- A loose shelf that divides a tool cupboard in two; the user can take it out without tools. 300 a year.
- It carries a power-tool case of 360 x 300 mm and 15 kg.
- Two ledges hold it, 384 mm long, with upper faces 193.2 mm above the cupboard floor. Measured from the cupboard's middle, each runs from 212.3 mm out to an upright leg at 241.1 mm.
- Behind the front opening the cupboard is 484.6 mm wide and 429.6 mm deep. The opening itself is only 447 mm wide between two flanges. The ledges start 35.8 mm behind these flanges.
- A case 160 mm high must pass underneath.
- The shelf must not slide forward when a case is dragged out.

Dragging a case must not bring the shelf along, so its edges do the holding. It is a pan of 0.8 mm DC01 steel, 478 x 390 mm, laid upside down. The sides turn down 15 mm and stand on the ledges; the front and rear lips turn down 22 mm and hang past the ledges' ends.

The lips are also the beams. Half the load each, from a 360 mm case at mid-span and the shelf's own 1.4 kg, gives about 57 MPa, counting 20 mm of the sheet with each lip. They end 186 mm above the cupboard floor, so a 160 mm case passes.

At 478 mm the shelf is wider than the opening. It goes in tilted by about 26 degrees, which brings it to some 440 mm, and once flat it is caught behind the flanges.

It is laser cut, folded and coated, with reliefs at the corners and no welding.

CAD program (FreeCAD, mm):

```python
"""Shelf. A shallow pan that lies upside down on the ledges. Here it is drawn with its flanges up, and z = 0 is its upper face in use."""

import FreeCAD as App
import Part
from FreeCAD import Vector

THIN = 0.8  # sheet thickness
SEAM = 0.3  # gap where two flanges of a pan meet
SHELF_W = 478
SHELF_D = 390
SHELF_H, SHELF_LIP = 15, 22  # its sides stand on the ledges; its front and rear lips hang past their ends


def rounded_block(x, y, bottom, top, radius):
    """A block from -x to x and -y to y, with its two lower edges along Y rounded."""
    block = Part.makeBox(2 * x, 2 * y, top - bottom, Vector(-x, -y, bottom))
    edges = [
        e for e in block.Edges
        if e.BoundBox.ZMax < bottom + 0.01 and e.BoundBox.YLength > y
    ]
    return block.makeFillet(radius, edges)


def channel(width, height, along):
    """A folded channel that lies on its web, with its flanges running on past the corner reliefs."""
    x = width / 2
    bend = 2 * t
    y = along / 2 - relief
    outside = rounded_block(x, y, 0, height, bend)
    inside = rounded_block(x - t, y, t, height, bend - t)
    body = outside.cut(inside)
    y = along / 2 - t - SEAM
    flanges = [
        Part.makeBox(t, 2 * y, height - relief, Vector(left, -y, relief))
        for left in (-x, x - t)
    ]
    return body.multiFuse(flanges).removeSplitter()


length = SHELF_W
width = SHELF_D
t = THIN

relief = 2.5 * t
sides = channel(length, SHELF_H, width)
lips = channel(width, SHELF_LIP, length).rotated(Vector(0, 0, 0), Vector(0, 0, 1), 90)

result = sides.fuse(lips).removeSplitter()
Part.show(result)
```
